Two folding propeller blades of a drone are held between this part and a plate above them. Its underside sits on the motor's top face, the datum, which has four tapped M4 holes on a 31 mm circle and a shaft head 22 mm across and 3 mm high in the middle; 22 mm to either side stands a blade's pivot, a 10 mm steel bush whose lower end is at 8.5 mm and has a 0.3 mm chamfer, clamped by an M6 bolt that ends 1.6 mm above the datum, and the blades' 20 mm wave washers rest at 10 mm. Each blade pulls outward with 3.9 kN, shared equally with the plate above, the pair lifts 200 N and tilts with 18 N m, and the blade roots sweep over the whole middle when folding; the yearly need is 400.

Half of 3.9 kN reaches this part at each pivot, through the end of the bush. Its seat is 10 mm across and 1.5 mm deep, of which the bush's chamfer leaves 1.2 mm to bear, so the bearing pressure is 1,950 / 12 = 163 MPa. That calls for 7075-T6, milled from plate, with both seats finished in one set-up.

The outline is a rounded bar, 84 × 46 × 10 mm. The pivot bolts screw into 14 mm bosses that run into the solid middle, so the two pulls meet in a straight line. Round the bosses the underside is pocketed 8 mm deep, down to a 2 mm skin and 2 mm walls, because that metal carries little.

The recess for the shaft's head is 3.5 mm deep, 0.5 more than the head is high, so the hub seats on the motor's face alone. The M4 heads sink 4.3 mm, below the sweep of the blade roots.

The part in FreeCAD (millimetres):

```python
"""Hub. The datum, the top face of the motor's bell, lies at z = 112."""

import math
import FreeCAD as App
import Part
from FreeCAD import Vector


def sin(angle):
    return math.sin(math.radians(angle))


def cos(angle):
    return math.cos(math.radians(angle))


def circle_of(radius, angles):
    return [(radius * cos(a), radius * sin(a)) for a in angles]


CLEAR = {3: 3.4, 4: 4.5, 5: 5.5, 6: 6.6}  # clearance holes
SHAFT_HEAD_D = 22
SHAFT_HEAD = 3
BELL_TOP = 112
HUB_SCREWS = circle_of(15.5, (45, 135, 225, 315))  # propeller face: four M4 on a 31 mm circle
HUB_LENGTH, HUB_WIDTH, HUB_TOP, HUB_SEAT = 84, 46, 122, 117.7
HUB_REGISTER = SHAFT_HEAD + 0.5  # deeper than the shaft's head is high, so that the hub seats on the bell alone
HUB_WALL, HUB_POCKET, HUB_BOSS, HUB_POCKET_CORNER = 2, 8, 14, 3  # pockets in the underside, outside the seat on the bell
PIVOT_X = 22
PIVOT_D = 10
PIVOT_SEAT = 1.5
HUB_COUNTERBORE = 7.6


def corner_centre(x, r0, r1, side):
    """The point at r0 from the origin and r1 from (x, 0), on the given side of the x axis."""
    px = (r0**2 - r1**2 + x**2) / (2 * x)
    return Vector(px, side * math.sqrt(r0**2 - px**2), 0)


def on_circle(centre, towards, radius):
    return centre + (towards - centre).normalize() * radius


def short_arc(centre, radius, start, end):
    return Part.Arc(start, on_circle(centre, (start + end) * 0.5, radius), end).toShape()


def make_pocket():
    """The pocket on the +x side, with its rounded corners."""
    radius = HUB_WIDTH / 2 - HUB_WALL
    boss = HUB_BOSS / 2
    corner = HUB_POCKET_CORNER
    middle = Vector(0, 0, 0)
    end = Vector((HUB_LENGTH - HUB_WIDTH) / 2, 0, 0)
    pivot = Vector(PIVOT_X, 0, 0)

    sides = []
    outer_ends = []
    boss_ends = []
    for side in (1, -1):
        tip = corner_centre(end.x, radius + corner, radius - corner, side)
        root = corner_centre(pivot.x, radius + corner, boss + corner, side)
        a = on_circle(end, tip, radius)
        b = on_circle(middle, tip, radius)
        c = on_circle(middle, root, radius)
        d = on_circle(pivot, root, boss)
        sides.append([
            short_arc(tip, corner, a, b),
            short_arc(middle, radius, b, c),
            short_arc(root, corner, c, d),
        ])
        outer_ends.append(a)
        boss_ends.append(d)
    boss_arc = Part.Arc(boss_ends[0], pivot + Vector(boss, 0, 0), boss_ends[1]).toShape()
    outer_arc = Part.Arc(outer_ends[1], end + Vector(radius, 0, 0), outer_ends[0]).toShape()

    upper, lower = sides
    face = Part.Face(Part.Wire(upper + [boss_arc] + lower[::-1] + [outer_arc]))
    face.translate(Vector(0, 0, BELL_TOP))
    return face.extrude(Vector(0, 0, HUB_POCKET))


def counterbore_hole(x, y, radius, bore_radius, depth):
    hole = Part.makeCylinder(radius, HUB_TOP - BELL_TOP + 2, Vector(x, y, BELL_TOP - 1))
    bore = Part.makeCylinder(bore_radius, depth + 1, Vector(x, y, HUB_TOP - depth))
    return hole.fuse(bore)


def make_hub():
    x, r, z = (HUB_LENGTH - HUB_WIDTH) / 2, HUB_WIDTH / 2, BELL_TOP
    outline = Part.Wire([
        Part.LineSegment(Vector(-x, -r, z), Vector(x, -r, z)).toShape(),
        Part.Arc(Vector(x, -r, z), Vector(x + r, 0, z), Vector(x, r, z)).toShape(),
        Part.LineSegment(Vector(x, r, z), Vector(-x, r, z)).toShape(),
        Part.Arc(Vector(-x, r, z), Vector(-x - r, 0, z), Vector(-x, -r, z)).toShape(),
    ])
    hub = Part.Face(outline).extrude(Vector(0, 0, HUB_TOP - BELL_TOP))

    pocket = make_pocket()
    cuts = [pocket, pocket.rotated(Vector(0, 0, 0), Vector(0, 0, 1), 180)]
    cuts.append(Part.makeCylinder(SHAFT_HEAD_D / 2, HUB_REGISTER, Vector(0, 0, BELL_TOP)))
    for sx, sy in HUB_SCREWS:
        cuts.append(counterbore_hole(sx, sy, CLEAR[4] / 2, HUB_COUNTERBORE / 2, HUB_TOP - HUB_SEAT))
    for px in (-PIVOT_X, PIVOT_X):
        cuts.append(counterbore_hole(px, 0, 3, PIVOT_D / 2, PIVOT_SEAT))
    for tool in cuts:
        hub = hub.cut(tool)
    return hub.removeSplitter()


result = make_hub()
Part.show(result)
```
